On a leg exoskeleton's hip and knee joints, a link swings through 120° between two fixed stops. A cover that turns with the link must keep fingertips (ISO 13857) out of the stops and protect an angle sensor.

Datum: joint axis; x along the link; z = 0 on the fixed ring's outer face, positive away from the wearer.

- Fixed ring: 104 mm across, z = -10 to 0. Its plate runs on past the ring on one side.
- Fixed stops, sensor board and screw heads: within radius 52, down to z = -26.
- The sensor's 3 mm lead passes the ring's edge, out to radius 55.3.
- Link: 66 mm wide, z = -21 to -11, with an M3 thread 6.5 mm deep in each edge at x = 56, z = -16.
- Loads: knocks and handling only. Dry rooms.
- 40 a year.

The cover has to clear everything fixed at every angle, so it is a round cup about the joint axis. Its 112 mm bore leaves 4 mm round the ring: the lead passes, a fingertip does not. The rim ends at z = -11, 1 mm short of the fixed plate. The floor's inside lies at z = -26.8, 0.8 mm beyond the screw heads.

On the link's side the skirt is cut away 66.4 mm wide, and 2.8 mm cheeks close on both edges. One M3 screw through each cheek holds the cup. Two ribs on the floor bear on the link's inner face and keep the cup square.

A cut exactly as wide as the link would leave no play for the print's scatter, and a narrow one would not seat. So it has 0.4 mm of play, and the screws draw each cheek in by 0.2 mm. A cheek rooted level with the link's inner face would bend over only 5 mm and strain by 3 x 2.8 x 0.2 / (2 x 5²) = 3.4%, where ABS yields at about 2%. A 1 mm slit along its foot, down to the floor, makes that 10.8 mm and the strain 0.7%.

At 40 a year I print it in ABS with 2 mm walls. It stands on its closed face, and the link's gap opens upward, so it needs no supports. The outer bottom edge has a 1 mm chamfer, since it faces the wearer.

CAD program (build123d, mm):

```python
"""Encoder guard. A cup that turns with the link. Its skirt closes on both of the link's edges, so that the stops' nips lie inside it at every angle"""

from collections import namedtuple
from build123d import *

PLATE, PLATE_GAP = 10, 1
DRUM_D = 104
LINK_OUT = -PLATE - PLATE_GAP
LINK_IN = LINK_OUT - PLATE
BLOCK_H = 12.7
ENCODER_Z = -PLATE - BLOCK_H
BOARD_T = 1.6
GUARD_T, GUARD_GAP, GUARD_FLOOR = 2, 4, ENCODER_Z - BOARD_T - 2.5  # the gap round the ring passes the angle lead but no fingertip (ISO 13857)
GUARD_CHEEK, GUARD_END, GUARD_SCREW_X, GUARD_RIB = 3, 62, 56, (26, 20)
LINK_W = 66
LINK_GAP, CHEEK_SLIT = LINK_W + 0.4, 1  # play for the print's scatter; the slits let the screws draw the cheeks in


def grid(xs, ys):
    return [(x, y) for x in xs for y in ys]


Holes = namedtuple("Holes", "at way d depth tap blind ream counterbore countersink seat", defaults=(False, False, False, None, None, False))
PITCH = {3: 0.5, 4: 0.7, 5: 0.8, 6: 1, 8: 1.25, 16: 2}
CLEAR = {3: 3.4, 4: 4.5, 5: 5.5, 6: 6.6}


def level(points, z):
    return [(x, y, z) for x, y in points]


def drill(table):
    for h in table:
        with Locations(*[Plane(mouth, z_dir=-Vector(h.way)).location for mouth in h.at]):
            sink(h.d, h.depth)
            if h.blind:
                sink(h.d - PITCH[h.d], h.depth + 3 * PITCH[h.d])
            if h.counterbore:
                sink(*h.counterbore)
            if h.countersink:
                Cone(0, h.countersink / 2, h.countersink / 2, align=HANGING, mode=Mode.SUBTRACT)


STANDING, HANGING = (Align.CENTER, Align.CENTER, Align.MIN), (Align.CENTER, Align.CENTER, Align.MAX)


def sink(d, depth):
    Cylinder(d / 2, depth, align=HANGING, mode=Mode.SUBTRACT)


def disc(d, z0, z1, mode=Mode.ADD, at=((0, 0),)):
    with Locations(*level(at, z0)):
        Cylinder(d / 2, z1 - z0, align=STANDING, mode=mode)


def block(length, width, z0, z1, mode=Mode.ADD, at=((0, 0),)):
    with Locations(*level(at, z0)):
        Box(length, width, z1 - z0, align=STANDING, mode=mode)


bore, under, (rib_x, rib_y) = DRUM_D + 2 * GUARD_GAP, GUARD_FLOOR - GUARD_T, GUARD_RIB
with BuildPart() as piece:
    with BuildSketch(Plane.XY.offset(under)):
        Circle(bore / 2 + GUARD_T)
        RectangleRounded(GUARD_END, LINK_W + 2 * GUARD_CHEEK, 1.5, align=(Align.MIN, Align.CENTER))
    extrude(amount=LINK_OUT - under)
    chamfer(piece.edges().group_by(Axis.Z)[0], 1)
    disc(bore, GUARD_FLOOR, LINK_OUT, Mode.SUBTRACT)
    block(GUARD_END, LINK_GAP, LINK_IN, LINK_OUT, Mode.SUBTRACT, [(GUARD_END, 0)])
    block(GUARD_END, CHEEK_SLIT, GUARD_FLOOR, LINK_IN, Mode.SUBTRACT, grid([GUARD_END], [s * (LINK_GAP - CHEEK_SLIT) / 2 for s in (-1, 1)]))
    block(bore / 2 - rib_x, GUARD_T, GUARD_FLOOR, LINK_IN, at=grid([(bore / 2 + rib_x) / 2], (-rib_y, rib_y)))
    drill([Holes([(GUARD_SCREW_X, LINK_W, LINK_IN + PLATE / 2)], (0, -1, 0), CLEAR[3], 2 * LINK_W)])

result = piece.part
```
